- Bearing for the hinge pin of a drone's folding arm. Two sit in each hinge, one from either end of the lug.
- Lug: cast aluminium, 32 mm high, bored 12 mm right through.
- Pin: hardened steel, 9.97 mm.
- Fork round the lug: 34.6 mm between its ears, before its collar is clamped on the arm's tube and draws them closer. The ears must not rub on the aluminium, and the fork may have little end play.
- Motion: 123° by hand, a few times a day.
- Load in flight, with the hinge still: estimated at 6 kN across the pin at peak thrust, shared by both bushes.
- Dust, water and crop chemicals; no regular greasing.
- 16,000 a year.

Slow, rare turning under a high standing load suits a plain bush. Phosphor bronze runs well on hardened steel and stands the wet. The bare aluminium round it does not: wet with crop chemicals, it corrodes where it touches bronze. So the bush must be pressed in with sealant round its seat and under its flange. Water also creeps in along the pin, so the lug's bore is coated with sealant between the two bushes too; only the bushes' own bores are wiped clean.

The bush reaches 11.5 mm into the lug, so two leave 9 mm free between them. With the flange, the bore is 12.5 mm long: 3,000 / (10 × 12.5) = 24 MPa at peak if the load is shared evenly.

A 1 mm flange, 16 mm across, keeps the fork off the aluminium. Two flanges and the lug make 34 mm, which leaves 0.6 mm of end play at first; the collar takes up most of it as it closes on the tube.

The outside is 12.03 mm for a light press fit, with a tapered end to start it straight. The bore is 10.02 mm, 0.05 mm over the pin; pressing takes up part of this. Seat and bore are turned in one chucking, so they run true to each other.

The part in FreeCAD (millimetres):

```python
"""Hinge bush."""

import FreeCAD as App
import Part
from FreeCAD import Vector

PIN_D = 10
BUSH_D = 12
BUSH_FLANGE = 1
BUSH_L = 11.5


def turned(profile):
    """Revolves a profile of (radius, z) about z."""
    points = [Vector(r, 0, z) for r, z in profile]
    face = Part.Face(Part.makePolygon(points + points[:1]))
    return face.revolve(Vector(0, 0, 0), Vector(0, 0, 1), 360)


BUSH_PROFILE = [(PIN_D / 2 + 0.01, BUSH_FLANGE), (8, BUSH_FLANGE), (8, 0), (BUSH_D / 2 + 0.015, 0), (BUSH_D / 2 + 0.015, 0.8 - BUSH_L), (BUSH_D / 2 - 0.3, -BUSH_L), (PIN_D / 2 + 0.01, -BUSH_L)]

result = turned(BUSH_PROFILE)
Part.show(result)
```
